- Holds the two cord sockets at the back of a powered knee, so that a pull on a cord never reaches the plastic cover.
- Sits between two aluminium plates, 129 mm apart. Each has two 4.5 mm holes, 14 mm apart in height and 5 mm in front of the cover's inner face. Sockets and cover screws lie midway between them in height.
- Sockets: M16 x 1.5 thread, 10 mm long, with a 21 mm flange. They point backward, 44 and 94 mm from the inner plate.
- The cover lies on the bar's rear face and is held there by M4 screws, 18 and 69 mm from the inner plate. It comes off while the sockets stay.
- A snagged cord pulls with 200 N.
- One pattern for left and right knees, 60 a year.

Cords get snagged, so the sockets screw straight into metal. The bar is milled from 6061 and spans the two plates: 129 x 24 x 10 mm.

Its 10 mm thickness is the length of the sockets' thread, so they need no nuts. Its 24 mm height leaves 4 mm above and below each 16 mm hole. That is the weak section: 200 N at the inner socket bends the bar with 200 x 44 x 85 / 129 = 5.8 N m, on 8 x 10 mm of metal, which gives 44 MPa.

Two M4 threads in each end, 12 mm deep, keep the bar from turning when a cord is pulled up or down. Two more in the rear face take the cover's screws. Top and bottom are alike, so the bar is turned upside down for the other leg.

The model, in OpenSCAD:

```openscad
/*
Knee socket bar.

x runs outward from the machine's middle: the bar meets the inner plate at x = 206.
y runs backward, with the rear face at y = 0; z runs up from the bar's mid-height.
*/

$fn = 96;

SIDE_X = 198;
SIDE_T = 8;
OUTPUT_X = 280;
SENSOR_T = 12;
KNEE_REDUCER_LENGTH = 43;  // flat strain wave unit 32
KNEE_DRIVE_X = OUTPUT_X + KNEE_REDUCER_LENGTH + SENSOR_T;
KNEE_TUB_SCREW_X = [224, 275];
KNEE_IN = 250;
KNEE_OUT = 300;
SOCKET_BAR = [10, 24];
SOCKET_BAR_SCREWS = [-7, 7];

reach = [SIDE_X + SIDE_T, KNEE_DRIVE_X];
sockets = [KNEE_IN, KNEE_OUT];
ends = [0, 1];
cover_screws = KNEE_TUB_SCREW_X;
eps = 0.01;

// Blind holes along x; way is 1 for +x and -1 for -x.
module holes(points, way, d, depth) {
    for (p = points)
        translate(p)
            rotate([0, way * 90, 0])
                translate([0, 0, -eps])
                    cylinder(d = d, h = depth + eps);
}

module pierce(points, d) {
    for (p = points)
        translate(p)
            circle(d = d);
}

module bar() {
    difference() {
        rotate([90, 0, 0])
            linear_extrude(SOCKET_BAR[0])
                difference() {
                    translate([reach[0], -SOCKET_BAR[1] / 2])
                        square([reach[1] - reach[0], SOCKET_BAR[1]]);
                    pierce([for (x = sockets) [x, 0]], 16);
                    pierce([for (x = cover_screws) [x, 0]], 4);
                }
        for (end = ends)
            holes([for (z = SOCKET_BAR_SCREWS) [reach[end], -SOCKET_BAR[0] / 2, z]], [1, -1][end], 4, 12);
    }
}

bar();
```
